- A spray lance hangs below a drone's motor pod. This part lies inside the pod's plastic floor and carries the lance from two metal keels above. 800 a year.
- Datum: the rotor axis; x runs outward along the arm, y across.
- Keels: 8 wide, centred on y −5. M4 threads at x −164, −140, −12 and 12.
- Between each pair of threads, at x −152 and 0, a plastic boss 8.5 in diameter rises to the keel.
- Lance foot: 42 in diameter, with two M4 threads at y ±16.5. It sits at x −110 on front arms and −52 on rear arms. A lead passes through its centre.
- The gap between floor and keels is 3.
- A knock of 50 N can come from any side, 350 below.
- Damp, with spray chemicals about.

A knock brings 50 N × 0.35 m = 17.5 N m, too much for a thin plastic floor. A flat 3 mm plate of 6061-T6 fills the gap and spans both keels. Laser cutting gives every hole in one pass without a tool.

The plate is 192 × 42 with 16 corners. It has holes for both lance positions, so one part suits front and rear arms. The lead holes are 12, and 9 holes clear the plastic bosses.

For a knock along the arm, about half of that goes to each keel. Beside the lance's own hole and screws 8.75 N m acts on 31.5 mm³, or 278 MPa, if the lance foot doesn't help. The alloy yields at about 240, so the plate relies on the foot there.

A knock across the arm twists the plate and pries on one row of four screws, only 4 from the keel's edge. The front lance is 30 from the nearest screw on one side and 98 on the other, so the near keel takes 98/128 of the knock, or 13.4 N m, on two screws: 13.4 / 0.004 / 2 = 1.7 kN each. M4 carries that, but both knocks need a test.

CAD program (build123d, mm):

```python
"""Backing plate. Inside the pod's floor: it takes a knock on the lance to the keels of the motor mount, at x 0, and of the saddle, at x -152"""

from build123d import *

CLEAR = {3: 3.4, 4: 4.5, 5: 5.5, 6: 6.6}
SADDLE_L = 40
SADDLE_X = -152
KEEL_Y = -5
BACKING_T, BACKING_W, BACKING_SCREWS, POD_BOSS = 3, 42, (-12, 12), 8.5  # a plate from keel to keel carries the lance
LANCE_X, LANCE_SCREW_Y = {"front": -110, "rear": -52}, 16.5
Z = Vector(0, 0, 1)
FROM_FACE = (Align.CENTER, Align.CENTER, Align.MIN)
CUT = Mode.SUBTRACT


def facing(at, way):
    return Location(Plane(Vector(at), z_dir=way))


def boss(d, at, way, length, mode=Mode.ADD):
    with Locations(*[facing(p, way) for p in (at if isinstance(at, list) else [at])]):
        Cylinder(d / 2, length, align=FROM_FACE, mode=mode)


def hole(d, at, way, depth):
    boss(d, at, way, depth, CUT)


def block(x0, x1, y0, y1, z0, z1, r=0, mode=Mode.ADD):
    with BuildSketch(Plane.XY.offset(z0)) as plan:
        with Locations(((x0 + x1) / 2, (y0 + y1) / 2)):
            RectangleRounded(abs(x1 - x0), abs(y1 - y0), r) if r else Rectangle(abs(x1 - x0), abs(y1 - y0))
    extrude(plan.sketch, z1 - z0, mode=mode)


POD_SCREWS = [(x, KEEL_Y) for x in (0, SADDLE_X)]
PLATE_TO_KEEL = [(x + t, y) for x, y in POD_SCREWS for t in BACKING_SCREWS]
LANCE_SCREWS = [(x, s * LANCE_SCREW_Y) for x in LANCE_X.values() for s in (-1, 1)]
LANCE_WAYS = [(x, 0) for x in LANCE_X.values()]


def level(spots, z):
    return [(x, y, z) for x, y in spots]


with BuildPart() as plate:
    block(SADDLE_X - SADDLE_L / 2, SADDLE_L / 2, -BACKING_W / 2, BACKING_W / 2, 0, BACKING_T, 16)
    for d, spots in ((CLEAR[4], PLATE_TO_KEEL + LANCE_SCREWS), (POD_BOSS + 0.5, POD_SCREWS), (12, LANCE_WAYS)):
        hole(d, level(spots, 0), Z, BACKING_T)

result = plate.part
```
